Four of these per machine hold a plastic hood on a roof plate of 6 mm aluminium, so 1,200 a year. The hood comes off for service again and again.

Measure from the roof's top at its edge. The hood's inner face stands 4.7 mm outside that edge at roof level and leans inward by 4 degrees. Its wall is 3 mm thick. An M5 x 10 screw with a 1 mm sealing washer comes through it from outside, 18 mm above the roof, square to the wall. Along the edge there are 15 mm of room to each side of the screw, up to a bulkhead. Reckon with 100 N at the screw when someone leans on the hood or lifts by it.

The tab has to offer a lasting M5 thread square to a leaning wall. A small angle of 3 mm aluminium does that: laser-cut, folded once and welded to the roof, which is aluminium too.

The upright leg leans by the hood's own 4 degrees, so the plastic lies flat on it and is not bent by the screw. It is 28 mm high and 24 mm wide, inside the 30 mm of room. With 100 N at 18 mm, the fold sees 1,800 / (24 x 3^2 / 6) = 50 MPa.

The foot is 24 mm deep. Its first 4.7 mm bridge the gap to the hood's face, and the other 19 mm lie on the roof for the weld.

Threads cut in 3 mm of aluminium would wear out with repeated service, so a 6.4 mm hole takes a steel clinch nut. It is 17.8 mm up the leg, because the screw slopes slightly on its way through the hood's wall.

The part in CadQuery (millimetres):

```python
"""Hood tab.

The origin is level with the roof's top, at the hood's inner face, 4.7 outside the roof's edge; y points in over the roof, and z up.
"""

import math
import cadquery as cq

LIFTED = 155
BASE_Z = 36 + LIFTED
BASE_T = 6
WALL_H = 553
ROOF_T = 6
FLOOR_Z = BASE_Z + BASE_T
ROOF_Z = FLOOR_Z + WALL_H
HOOD_T = 3
HOOD_DRAFT = 4
HOOD_SCREW_Z = ROOF_Z + ROOF_T + 18


def sin(degrees):
    return math.sin(math.radians(degrees))


def cos(degrees):
    return math.cos(math.radians(degrees))


def tan(degrees):
    return math.tan(math.radians(degrees))


TAB_RISE = HOOD_SCREW_Z - ROOF_Z - ROOF_T - HOOD_T * sin(HOOD_DRAFT)
TAB_T = 3

top = 28 * tan(HOOD_DRAFT)
bend = TAB_T * tan(45 + HOOD_DRAFT / 2)   # the inner corner's y
hood_face = cq.Plane(
    origin=(0, TAB_RISE * tan(HOOD_DRAFT), TAB_RISE),
    xDir=(1, 0, 0),
    normal=(0, -cos(HOOD_DRAFT), sin(HOOD_DRAFT)),
)

result = (
    cq.Workplane("YZ")
    .polyline([
        (top, 28),
        (0, 0),
        (24, 0),
        (24, TAB_T),
        (bend, TAB_T),
        (top + TAB_T * cos(HOOD_DRAFT), 28 - TAB_T * sin(HOOD_DRAFT)),
    ])
    .close()
    .extrude(12, both=True)
    .edges(cq.selectors.NearestToPointSelector((0, 0, 0)))
    .fillet(2 * TAB_T)
    .edges(cq.selectors.NearestToPointSelector((0, bend, TAB_T)))
    .fillet(TAB_T)
    .copyWorkplane(cq.Workplane(hood_face))
    .pushPoints([(0, 0)])
    .hole(6.4, 5)   # M5 clinch nut
)
```
